Between flap and aileron of a drone's left wing there is a short fixed piece that holds the meeting ends of their hinge rods.

Datum: hinge axis at the flap's end face, measured outboard. The axis runs 2° forward and 1° up on its way outboard; the end faces of flap and aileron stand fore and aft, not square to it.
- The aileron begins at 13. Both surfaces must move freely past the piece.
- Two 4 mm carbon rods meet end to end at 6.3 and must be free to slide. The wing tip leaves them 1.5 of end play outboard.
- The piece is fixed in the wing's cove, which has a radius of 7.6 round the axis and opens to the rear.
- It fills the wing's outline: 13.8 thick at the hinge, with the trailing edge 57.6 behind and 1 thick.
- With both servos stalled, the rods load it with up to 20 N across the axis.
- 50 a year for this side.

The gap of 13 gets a piece 11.1 wide, which leaves 1.0 to the flap and 0.9 to the aileron. One straight 4.3 bore takes both rods, so their axes can step by no more than its play of 0.3. Each rod has over 5 of length in it, and the aileron's still has over 4 when both have slid outboard: 10 N on 4 x 4 mm is 0.6 MPa, far below what foamed PLA bears, and no bush is needed.

The front follows the cove with 0.1 left for glue. That puts the bore in line with the hinge without a jig.

Behind the rods the piece only fills the outline. It is hollow there, with walls of 1.2 and a 0.9 web on the flap's side. The hollow is open toward the aileron, so it prints flat on the web, with the bore 2° off upright and no support.

The model, in build123d:

```python
"""Left hinge guide, drawn in its place in the aeroplane: x forward, y outboard, z up. The brief's datum is at (611.9, 572, 163.9)."""

from functools import cache
from math import atan2, copysign, cos, pi, radians, sin, sqrt, tan
from build123d import *

SKIN = 0.6
RIB = 0.9
PLATE = 1.2
PLAY = 0.3  # on diameter, round carbon that slides in
GLUE = 0.1
WING_X = 795
WING_Z = 161
DIHEDRAL = 0.5
NOSE_SWEEP = 1
ROOT_FOIL = (260, 0.05, 0.12, 4)  # NACA 5412
TIP_FOIL = (215, 0.03, 0.10, 1)  # NACA 3410
EDGE = 1.0  # thickness of trailing edges
ROOT_Y = 100  # the fuselage's root faces
WING_JOINTS = (115, 259, 463, 667, 871)
MOTOR_Y = WING_JOINTS[1]
TIP_Y = WING_JOINTS[-1]
ROD_D = 4
WING_HINGE_X = 601
HINGE_SWEEP = 2
COVE_GAP = 0.8
GUIDE = (573, 584.1)
FOIL_STEPS = 16
CHORDWISE = [(1 - cos(0.93 * pi * k / FOIL_STEPS)) / (1 - cos(0.93 * pi)) for k in range(-FOIL_STEPS, FOIL_STEPS + 1)]


def aerofoil(nose, chord, camber, thickness, incidence):
    """Points of a NACA four-digit section with its camber at 40%: from the trailing edge over the top and back along the underside."""
    points = []
    for k, s in enumerate(CHORDWISE):
        half = 5 * thickness * chord * (0.2969 * sqrt(s) - 0.126 * s - 0.3516 * s**2 + 0.2843 * s**3 - 0.1036 * s**4) + EDGE / 2 * s
        middle = camber * chord * (1 - ((s - 0.4) / (0.4 if s < 0.4 else 0.6)) ** 2)
        points.append(Vector(nose) + Vector(-s * chord, 0, middle + copysign(half, FOIL_STEPS - k) - s * chord * tan(radians(incidence))))
    return tuple(points)


TIP_X, TIP_Z = WING_X - (TIP_Y - ROOT_Y) * tan(radians(NOSE_SWEEP)), WING_Z + (TIP_Y - ROOT_Y) * tan(radians(DIHEDRAL))
WING = (aerofoil((WING_X, ROOT_Y, WING_Z), *ROOT_FOIL), aerofoil((TIP_X, TIP_Y, TIP_Z), *TIP_FOIL))


def section(panel, y):
    root, tip = panel
    return [a + (b - a) * ((y - root[0].Y) / (tip[0].Y - root[0].Y)) for a, b in zip(root, tip)]


def inside(points, inset):
    """The section within a wall. It ends short of the trailing edge."""
    if not inset:
        return points
    moved = []
    for k in range(1, len(points) - 1):
        along = (points[k + 1] - points[k - 1]).normalized()
        room = 0.35 * abs(points[k].Z - points[-1 - k].Z)
        moved.append(points[k] + Vector(along.Z * inset, 0, -copysign(min(abs(along.X) * inset, room), along.X)))
    return moved


def outline(points):
    return Wire([Edge.make_spline(list(points), parameters=list(range(len(points)))), Edge.make_line(points[-1], points[0])])


def straight(panel, stations):
    """A ruled length of a panel through stations (y, inset)."""
    return Solid.make_loft([outline(inside(section(panel, y), inset)) for y, inset in stations], ruled=True)


def heights(panel, x, y):
    """Underside and top of a panel at a place."""
    curve, found = Edge.make_spline(section(panel, y), parameters=list(range(len(CHORDWISE)))), []
    for tail in (1.0, 0.0):
        nose = 0.5
        for _ in range(24):
            point = curve @ ((nose + tail) / 2)
            nose, tail = ((nose + tail) / 2, tail) if point.X > x else (nose, (nose + tail) / 2)
        found.append(point.Z)
    return found


def block(x0, x1, y0=-120, y1=120, z0=-10, z1=250):
    return Solid.make_box(x1 - x0, y1 - y0, z1 - z0, Plane((x0, y0, z0)))


def rod(d, start, end, end_d=None):
    start, way = Vector(start), Vector(end) - Vector(start)
    plane = Plane(start, z_dir=way)
    return Solid.make_cylinder(d / 2, way.length, plane) if end_d is None else Solid.make_cone(d / 2, end_d / 2, way.length, plane)


class Hinge:
    """A hinge line midway between the skins of a panel, with the radius and slope of the round nose on it."""

    def __init__(self, panel, *ends):
        self.panel, self.ends = panel, []
        for x, y in ends:
            low, high = heights(panel, x, y)
            slope = atan2(sum(heights(panel, x + 5, y)) - sum(heights(panel, x - 5, y)), 20)
            self.ends.append((Vector(x, y, round((low + high) / 2, 2)), (high - low) / 2 * cos(slope), round(slope, 4)))
        self.axis = (self.ends[1][0] - self.ends[0][0]).normalized()

    def nose(self, y):
        share = (y - self.ends[0][0].Y) / (self.ends[1][0].Y - self.ends[0][0].Y)
        centre, radius, slope = (a + (b - a) * share for a, b in zip(*self.ends))
        return centre, radius, Vector(cos(slope), 0, sin(slope)), Vector(-sin(slope), 0, cos(slope))

    def at(self, y):
        return self.nose(y)[0]

    def cove(self, y0, y1, grow=0.0):
        """The room that the surface swings in."""
        wires = []
        for y in (y0, y1):
            centre, radius, ahead, up = self.nose(y)
            reach = radius + COVE_GAP + grow
            high = radius - SKIN - 2 * grow
            lip = sqrt(reach**2 - high**2)
            top, under = (centre + ahead * lip + up * way * high for way in (1, -1))
            corners = [top, top + (0, 0, 20), top + (-95, 0, 20), under + (-95, 0, -25), under + (0, 0, -25), under]
            wires.append(Wire([*map(Edge.make_line, corners, corners[1:]), Edge.make_three_point_arc(corners[-1], centre + ahead * reach, corners[0])]))
        return Solid.make_loft(wires, ruled=True)

    def surface(self, y0, y1, inset=0.0):
        """The moving surface, or the room in it."""
        wires = []
        for y in (y0, y1):
            centre, radius, ahead, up = self.nose(y)
            edge = section(self.panel, y)
            top, under = [centre + up * (radius - inset)], [centre - up * (radius - inset)]
            for share in (0.3, 0.6, 0.88):
                x = centre.X + (edge[0].X - centre.X) * share
                low, high = heights(self.panel, x, y)
                top.append(Vector(x, y, high - inset))
                under.append(Vector(x, y, low + inset))
            if not inset:
                top.append(edge[0])
                under.append(edge[-1])
            round_nose = Edge.make_three_point_arc(under[0], centre + ahead * (radius - inset), top[0])
            wires.append(Wire([Edge.make_spline(top), Edge.make_line(top[-1], under[-1]), Edge.make_spline(under[::-1]), round_nose]))
        return Solid.make_loft(wires, ruled=True)


WING_HINGE = Hinge(WING, (WING_HINGE_X, MOTOR_Y), (WING_HINGE_X + (TIP_Y - MOTOR_Y) * tan(radians(HINGE_SWEEP)), TIP_Y))


@cache
def make_left_hinge_guide():
    """It carries the ends of two hinge rods, and is hollow behind them."""
    y0, y1 = GUIDE
    with BuildPart() as guide:
        add(straight(WING, [(y0, 0), (y1, 0)]))
        add(WING_HINGE.cove(y0 - 1, y1 + 1, -GLUE), mode=Mode.INTERSECT)
        add(rod(ROD_D + PLAY, WING_HINGE.at(y0 - 1), WING_HINGE.at(y1 + 1)), mode=Mode.SUBTRACT)
        add(WING_HINGE.surface(y0 + RIB, y1 + 1, PLATE) & block(0, WING_HINGE.at(y0).X - ROD_D, y0, TIP_Y), mode=Mode.SUBTRACT)
    return guide.part


result = make_left_hinge_guide()
```
